An embroidery machine's needle case hangs on a linear rail and slides 95.5 mm to either side of the middle to change colour. Its lower end needs a straight edge that runs in a fixed plastic guide and keeps the case upright. The guide is 25 mm long, centred on the travel, with an upright slot 3.2 mm wide that is open at the top, from 63 to 71 mm above the table. The edge is screwed to the case's flat back, which ends at 73 mm and lies 0.1 mm behind the slot's front wall. Three M3 screws stand at 76.5 mm, at -87.75, 6.75 and 87.75 mm from the case's middle. Between the case's side plates there are 222 mm. The case's weight and the needle's thrust press the edge sideways with about 15 N. One per machine, 300 a year.

Three millimetres of sheet in a 3.2 mm slot leaves 0.1 mm each side. The sheet's own thickness can be the running fit, but only if the sheet is picked for it. Hot-rolled 3 mm sheet may be about 0.2 mm over or under, and the strip's front lies against the case, so at 3.2 mm it would be 0.1 mm too thick and jam. Measure the sheet before cutting and use only one of 2.9 to 3.05 mm, which leaves 0.2 to 0.05 mm behind the strip. I cut a plain strip of S235 by laser and blacken it. It needs no machining and no bends.

The travel and half the guide add up to 95.5 + 12.5 = 108 mm. The strip reaches 110.7 mm each way, so the guide never runs off its end, and it still drops between the side plates.

It stands from 64 to 81 mm. Seven millimetres lie in the slot, 1 mm clear of its floor, so the case's height is set by the upper rail alone. The three 3.4 mm holes are high enough for the screw heads to pass over the guide.

Bending below the case is slight: 15 x 5.5 / (25 x 3² / 6) = 2.2 MPa.

The part in build123d (millimetres):

```python
"""Lower rail."""

import math
from build123d import *

CASE_W = 238
SIDE_T = 8
CASE_IN = CASE_W / 2 - SIDE_T
FRAME_Y = (-6.8, 10)
LOWER_RAIL_H = (73, 80)
LOWER_SCREW_XS = (-87.75, 6.75, 87.75)
X, Y, Z = Vector(1, 0, 0), Vector(0, 1, 0), Vector(0, 0, 1)
CUT = Mode.SUBTRACT
CLEARANCE = {2.5: 2.9, 3: 3.4, 4: 4.5, 5: 5.5, 6: 6.6, 8: 9, 10: 11, 12: 13.5}


def outline(*points):
    """A closed sketch through corners (u, v), or (u, v, radius) where they are rounded."""
    corners, edges = [], []
    for a, p, b in zip(points[-1:] + points[:-1], points, points[1:] + points[:1]):
        here = Vector(p[:2])
        back, on = (Vector(a[:2]) - here).normalized(), (Vector(b[:2]) - here).normalized()
        half, r = math.radians(back.get_angle(on)) / 2, p[2] if len(p) > 2 else 0
        corners.append((here + back * (r / math.tan(half)), here + (back + on).normalized() * (r / math.sin(half) - r) if r else None, here + on * (r / math.tan(half))))
    for (start, middle, end), following in zip(corners, corners[1:] + corners[:1]):
        if middle is not None:
            edges.append(Edge.make_three_point_arc(start, middle, end))
        if (following[0] - end).length > 1e-6:
            edges.append(Edge.make_line(end, following[0]))
    return Face(Wire(edges))


def oblong(u0, u1, v0, v1, r=0):
    return outline((u0, v0, r), (u1, v0, r), (u1, v1, r), (u0, v1, r))


def disc(d, at=(0, 0)):
    return Face(Wire.make_circle(d / 2, Plane((*at, 0))))


def pad(sketch, axis, start, end, mode=Mode.ADD, taper=0):
    """Extrudes sketches drawn in (y, z), (x, z) or (x, y) along that axis; with taper they narrow toward the end."""
    plane = {"x": Plane.YZ.offset(start), "y": Plane.XZ.offset(-start), "z": Plane.XY.offset(start)}[axis]
    way = {"x": X, "y": Y, "z": Z}[axis] * (1 if end > start else -1)
    faces = [plane * face for face in (sketch if isinstance(sketch, list) else [sketch])]
    extrude([face if face.normal_at().dot(way) > 0 else -face for face in faces], amount=abs(end - start), dir=way, taper=taper, mode=mode)


y = FRAME_Y[1] + 3
with BuildPart() as p:
    pad(oblong(-CASE_IN + 0.3, CASE_IN - 0.3, 64, LOWER_RAIL_H[1] + 1, 2), "y", y, y + 3)
    pad([disc(CLEARANCE[3], (x, sum(LOWER_RAIL_H) / 2)) for x in LOWER_SCREW_XS], "y", y, y + 3, CUT)

result = p.part
```
